- Upper half of a pipe cutter's closed frame. It holds the feed screw and guides the slide that carries two cutting wheels.
- Datum: midway between the lower half's fork centres at (±108, 0); y toward the screw, z from the wheel plane.
- Forks: gap 16.1 mm, end radius 13.5. Shut, each gap's flat floor lies 22 mm from the fork's centre, inward and 56° down. The left one pivots on a 10.96 mm bolt and must open 90° or more, to a stop. The right one brings a 10 mm cross pin up from below.
- Slide: grooves 16.1 high, floors at x = ±92.85, lips to ±99, sweeping y = 4 to 210. It stops at y = 276.
- Screw: 1"-8 UNC, on x = 0.
- Latch: on a 10 mm pin at (108, 48), inner faces at z = ±8.5. Its 7.5 mm spring ends at (124.5, 59).
- Loads: 8 kN feed, up to 6.4 kN in one leg, 160 N m of bending from the screw.
- Wet grit; 3,000 a year.

The frame has to be stiff in tension, hold accurate rails and carry a long thread, all in one piece. I sand cast it in ductile iron, parted in the wheel plane with 2° of draft.

Each leg runs from x = 93 to 124, so the pull at 108 passes almost through its middle and hardly bends it. The arch beside the crown does bend: 6,400 × 83 / 2,530 is about 210 MPa, too much for grey iron.

Rails, eye and tongue are all milled to 16 mm, which leaves 0.05 mm a side in the grooves and forks. The crown is 53 mm long, so that the thread can resist the screw's 160 N m.

The tongue ends in a wedge that drops 2.5 mm over 7.5 and leads the fork on. Its 10.6 mm slot, with a 14 mm mouth, then lines up the cross pin. A bulge on the left leg stops the opened fork, and a lug on the right leg seats the latch spring.

The part in CadQuery (millimetres):

```python
"""Upper yoke."""

from math import atan2, cos, degrees, radians, sin, tan
import cadquery as cq

DRAFT = 2  # sand castings part in the plane of the wheels; heights named _Z count from that plane
STOCK = 2  # on the legs' cast inner edges; their milled faces have 1.5, from LEG_Z to RAIL_Z
PIN_D = 10
SCREW_D = 25.4
LEG_X, LEG_Z, ARCH_Y, ARCH_R = 124, 9.5, 185, 94.5
RAIL_X, STEP_X, RAIL_Z = 93, 101, 8
RAIL_END = 214
RAIL_END_R, RUNOUT_R, RUNOUT_Y = 5.5, 9, 221  # the cutters run out round at the ends of the rails
SIDE_CUTTER_R, UNDER_X, UNDER_TO, UNDER_RAIL_TO = 50, 129, 40, 199  # a side cutter faces the underside in the same set-up as the top
CROWN_X, CROWN_Z, CROWN_FROM, CROWN_TO = 19.5, 18, 276, 329
PANEL_R, PANEL_W, PANEL_DEPTH, PANEL_FROM, PANEL_TO = 109.5, 19, 2.5, 5, 66
HINGE_X, HINGE_D, EYE_TO = 108, 11, 16
BULGE, BULGE_R, LUG_Z = (-118, 14), 14.5, 7.5  # the opened fork comes against the bulge
LATCH_Y, TONGUE_FROM = 48, 61.5
TONGUE_X, TONGUE_END, CATCH_SLOT, CATCH_MOUTH, LUG_X, LUG_Y = 119, -12, 10.6, 14, 131, 54
RAMP_L, RAMP_DROP = 7.5, 2.5  # the tongue ends in a wedge, which leads the fork on
CATCH_OVER = 1.2  # with 0.3 of play in the slot's end, the yoke shuts 1.5 further than it latches, and the hooks fall in freely
SPRING_X = 124.5
SPRING_SEAT_D = 8
SPRING_TO = 59


def polar(r, angle, at=(0, 0)):
    return at[0] + r * cos(radians(angle)), at[1] + r * sin(radians(angle))


def drafted(plan, height, edge):
    """A cast plate: it rises from the parting both ways with draft, and has rounded edges."""
    return (
        cq.Workplane("XY")
        .placeSketch(plan)
        .extrude(height, taper=DRAFT)
        .faces(">Z").edges().fillet(edge)
        .mirror("XY", union=True)
    )


def arc_slot(plane, width):
    """The outline of a panel in the arch."""
    arch = (0, ARCH_Y)
    middle = (PANEL_FROM + PANEL_TO) / 2
    outer, inner = PANEL_R + width / 2, PANEL_R - width / 2
    return (
        plane.moveTo(*polar(outer, PANEL_FROM, arch))
        .threePointArc(polar(outer, middle, arch), polar(outer, PANEL_TO, arch))
        .threePointArc(polar(width / 2, PANEL_TO + 90, polar(PANEL_R, PANEL_TO, arch)), polar(inner, PANEL_TO, arch))
        .threePointArc(polar(inner, middle, arch), polar(inner, PANEL_FROM, arch))
        .threePointArc(polar(width / 2, PANEL_FROM - 90, polar(PANEL_R, PANEL_FROM, arch)), polar(outer, PANEL_FROM, arch))
        .close()
    )


def upper_casting():
    inner = RAIL_X - STOCK
    left_leg = [(-LEG_X, 0), (-inner, 0), (-inner, ARCH_Y + 35), (-LEG_X, ARCH_Y)]
    right_leg = [(inner, TONGUE_END), (TONGUE_X, TONGUE_END), (TONGUE_X, LUG_Y + 2), (LEG_X, LUG_Y + 2), (LEG_X, ARCH_Y), (inner, ARCH_Y + 35)]
    tongue_corners = cq.selectors.BoxSelector((0, TONGUE_END - 1, -1), (LEG_X, 0, 1))
    neck_corners = cq.selectors.BoxSelector((-CROWN_X, ARCH_Y + ARCH_R, -1), (CROWN_X, ARCH_Y + LEG_X, 1))
    plan = (
        cq.Sketch()
        .push([(0, ARCH_Y)])
        .circle(LEG_X)
        .circle(ARCH_R, mode="s")
        .push([(0, ARCH_Y - LEG_X)])
        .rect(3 * LEG_X, 2 * LEG_X, mode="s")
        .push([(-(LEG_X + inner) / 2, 0)])
        .circle((LEG_X - inner) / 2)
        .reset()
        .polygon(left_leg + left_leg[:1])
        .polygon(right_leg + right_leg[:1])
        .clean()
        .reset()
        .vertices(tongue_corners)
        .fillet(5)
        .reset()
        .push([(0, CROWN_TO - 15)])
        .rect(2 * CROWN_X - 5, 22)
        .clean()
        .reset()
        .vertices(neck_corners)
        .fillet(14)
        .reset()
    )
    crown = (
        cq.Sketch()
        .push([(0, (CROWN_FROM + CROWN_TO) / 2)])
        .rect(2 * CROWN_X, CROWN_TO - CROWN_FROM)
        .reset()
        .vertices()
        .fillet(4)
        .reset()
    )
    flank = [polar(BULGE_R, 155, BULGE), BULGE, (-HINGE_X, 50), (-HINGE_X - 7, 50)]
    bulge = (
        cq.Sketch()
        .push([BULGE])
        .circle(BULGE_R)
        .reset()
        .polygon(flank + flank[:1])
        .clean()
        .reset()
    )
    lug_points = [(HINGE_X + 4, LUG_Y), (LUG_X, LUG_Y), (LUG_X, LUG_Y + 6.5), (HINGE_X + 4, LUG_Y + 36)]
    lug = cq.Sketch().polygon(lug_points + lug_points[:1]).vertices(">X").fillet(3).reset()

    # the crown is blended into the arch where the arch enters its two sides
    right = cq.selectors.BoxSelector((CROWN_X - 2, CROWN_FROM + 1, -10), (CROWN_X + 1, CROWN_TO - 14, 10), boundingbox=True)
    left = cq.selectors.BoxSelector((-CROWN_X - 1, CROWN_FROM + 1, -10), (-CROWN_X + 2, CROWN_TO - 14, 10), boundingbox=True)
    yoke = (
        drafted(plan, LEG_Z, 3.5)
        .union(drafted(crown, CROWN_Z, 3))
        .edges(right + left).fillet(4)
        .union(drafted(bulge, LUG_Z, 3))
        .union(drafted(lug, LUG_Z, 2))
    )

    ramp = (
        cq.Workplane("XY")
        .box(LEG_X, 3 * RAMP_L, RAIL_Z, centered=(False, True, False))
        .rotate((0, 0, 0), (1, 0, 0), degrees(atan2(RAMP_DROP, RAMP_L)))
        .translate((0, TONGUE_END + RAMP_L, RAIL_Z))
    )
    yoke = yoke.cut(ramp).cut(ramp.mirror("XY"))

    panel = arc_slot(cq.Workplane("XY", origin=(0, 0, LEG_Z)), PANEL_W).workplane(offset=-PANEL_DEPTH)
    dish = arc_slot(panel, PANEL_W - 2 * PANEL_DEPTH * tan(radians(65))).loft(ruled=True)
    for d in (dish, dish.mirror("YZ")):
        yoke = yoke.cut(d).cut(d.mirror("XY"))
    return yoke


def cutter_path(half_width, end, r, z, height):
    """What a cutter clears between the legs or across them, up to a rounded end."""
    return (
        cq.Workplane("XY", origin=(0, end - 350 / 2, z))
        .box(2 * half_width, 350, height, centered=(True, True, False))
        .edges("|Z").fillet(r)
    )


flats = cutter_path(STEP_X, RAIL_END, RAIL_END_R, RAIL_Z, LEG_Z).union(
    cq.Workplane("XY", origin=(0, 0, RAIL_Z))
    .polyline([(-140, -30), (140, -30), (140, TONGUE_FROM), (0, TONGUE_FROM), (0, EYE_TO), (-140, EYE_TO)])
    .close()
    .extrude(LEG_Z)
)
under = cutter_path(STEP_X, UNDER_RAIL_TO + SIDE_CUTTER_R, SIDE_CUTTER_R, -RAIL_Z - LEG_Z, LEG_Z).union(
    cutter_path(UNDER_X, UNDER_TO + SIDE_CUTTER_R, SIDE_CUTTER_R, -RAIL_Z - LEG_Z, LEG_Z)
)
yoke = upper_casting().cut(flats).cut(under)
yoke = yoke.cut(cutter_path(RAIL_X, RUNOUT_Y, RUNOUT_R, -LEG_Z, 2 * LEG_Z))

catch = (
    cq.Workplane("XY", origin=(HINGE_X, TONGUE_END, 0))
    .slot2D(2 * (CATCH_OVER - TONGUE_END) + CATCH_SLOT, CATCH_SLOT, 90)
    .extrude(LEG_Z, both=True)
)
mouth = (
    cq.Workplane("XY", origin=(HINGE_X, TONGUE_END, 0))
    .polyline([(-CATCH_MOUTH / 2, 0), (CATCH_MOUTH / 2, 0), (CATCH_SLOT / 2, 7), (-CATCH_SLOT / 2, 7)])
    .close()
    .extrude(LEG_Z, both=True)
)
yoke = yoke.cut(catch).cut(mouth)
yoke = yoke.cut(cq.Workplane("XY").center(-HINGE_X, 0).circle(HINGE_D / 2).extrude(LEG_Z, both=True))
yoke = yoke.cut(cq.Workplane("XY").center(HINGE_X, LATCH_Y).circle(PIN_D / 2).extrude(LEG_Z, both=True))

screw = cq.Workplane("XZ", origin=(0, CROWN_FROM, 0)).circle(SCREW_D / 2).extrude(-(CROWN_TO - CROWN_FROM))
yoke = yoke.cut(screw)  # tapped 1"-8 UNC
spring_seat = (
    cq.Workplane("XZ", origin=(SPRING_X, LUG_Y, 0))
    .circle(SPRING_SEAT_D / 2)
    .extrude(SPRING_TO - LUG_Y, both=True)
)
yoke = yoke.cut(spring_seat)  # latch spring seat

result = yoke
```
